Please design the vessel of a 6 litre pressure cooker, 100,000 a year. Heights count from the hob.

- Below: a 4 mm heat-spreading disc, 211 mm across, whose top is at 4.6 mm at the edge and 0.5 mm higher in the middle. A cap around it closes on your bottom corner near 12 mm height, leaning 15° outward.
- Sides: handle plates curved to 111.2 mm radius, centred 124 mm up. Each of the two handles may pull up with 100 N.
- Top: a silicone lip seals on the rim at 173 mm. The lid's edge passes outside it with a 234 mm bore.
- Two hooks, each spanning 90°, slide in radially to 112 mm radius with their upper faces at 163 mm. Each pulls up with 3.2 kN at 150 kPa.

It must hold 5.5 litres or more and take a 200 mm basket. Expect salt, acid food and dishwashers.

The rim decides this part. Hoop stress in a 1.2 mm wall is 0.15 × 110 / 1.2 = 14 MPa, so 304 sheet of that gauge is ample for the body. It is drawn twice and trimmed; a third stroke turns the rim down before it is rolled in.

The rim becomes a bead 232.8 mm across, which leaves 0.6 mm to the lid's edge all round. Its underside is at 163.5 mm, 0.5 mm above the hooks, and they reach 4.4 mm in from its edge. The rounded lower edge leads them in. The rolled lip stops 2 mm short of the wall, so water drains out.

The bottom corner has a 10 mm outside radius, which suits the draw and lets the cap's sloping lip touch it. The floor follows the disc's 0.5 mm hollow. With a 220 mm mouth and 167 mm depth, the pot holds 6.3 litres.

CAD program (OpenSCAD, mm):

```openscad
// Pot.

$fn = 96;

MOUTH_R = 110;
POT_T = 1.2;
POT_H = 173;
POT_CORNER = 10;
RIM_R = 116.4;
RIM_DROP = 9.5;
RIM_CORNER = 3;
RIM_GAP = 2;
POT_R = MOUTH_R + POT_T;
CAP_R = POT_R - 2.9;
CAP_T = 0.6;
DISC_T = 4;
CAMBER = 0.5;

// The unit vector from a to b.
function way(a, b) =
    let (d = [b.x - a.x, b.y - a.y])
    d / norm(d);

// The arc that rounds corner p = [x, y, radius] between its neighbours.
function fillet(before, p, after) =
    let (
        a = way(before, p),
        b = way(p, after),
        turn = atan2(cross(a, b), a * b),
        r = sign(turn) * p.z,
        start = [p.x, p.y] - a * p.z * tan(abs(turn) / 2),
        centre = start + r * [-a.y, a.x],
        heading = atan2(a.y, a.x),
        steps = max(8, ceil($fn * abs(turn) / 360))
    )
    [for (i = [0 : steps])
        let (h = heading + turn * i / steps)
        centre + r * [sin(h), -cos(h)]];

// A profile through corners [x, y] or [x, y, radius].
module outline(points) {
    n = len(points);
    polygon([
        for (i = [0 : n - 1])
            let (p = points[i])
            each len(p) > 2
                ? fillet(points[(i + n - 1) % n], p, points[(i + 1) % n])
                : [p]
    ]);
}

// The line that runs t to the left of this one: the other face of a wall.
function beside(line, t) =
    let (last = len(line) - 1)
    [for (i = [0 : last])
        let (
            p = line[i],
            j = max(i, 1),
            k = min(i, last - 1),
            a = way(line[j - 1], line[j]),
            b = way(line[k], line[k + 1]),
            q = [p.x, p.y] + [-a.y - b.y, a.x + b.x] * t / (1 + a * b)
        )
        len(p) > 2 ? [q.x, q.y, cross(a, b) > 0 ? p.z - t : p.z + t] : q];

function walled(line, t) =
    let (other = beside(line, t))
    concat(line, [for (i = [len(other) - 1 : -1 : 0]) other[i]]);

// The base is restruck hollow after brazing, so that heat and pressure never make it rock.
function base_line(z, r, corner) =
    let (knee = CAP_R / 2)
    [
        [0, z + CAMBER],
        [knee, z + CAMBER, 5000],
        [r, z + CAMBER * (CAP_R - r) / knee, corner]
    ];

RIM_IN = RIM_R - POT_T;
RIM_LOW = POT_H - RIM_DROP + POT_T;
POT_LINE = concat(base_line(CAP_T + DISC_T, POT_R, POT_CORNER), [
    [POT_R, POT_H - POT_T, RIM_CORNER - POT_T],
    [RIM_IN, POT_H - POT_T, RIM_CORNER - POT_T],
    [RIM_IN, RIM_LOW, POT_T],
    [POT_R + RIM_GAP, RIM_LOW]
]);

rotate_extrude($fn = 240)
    outline(walled(POT_LINE, POT_T), $fn = 96);
```
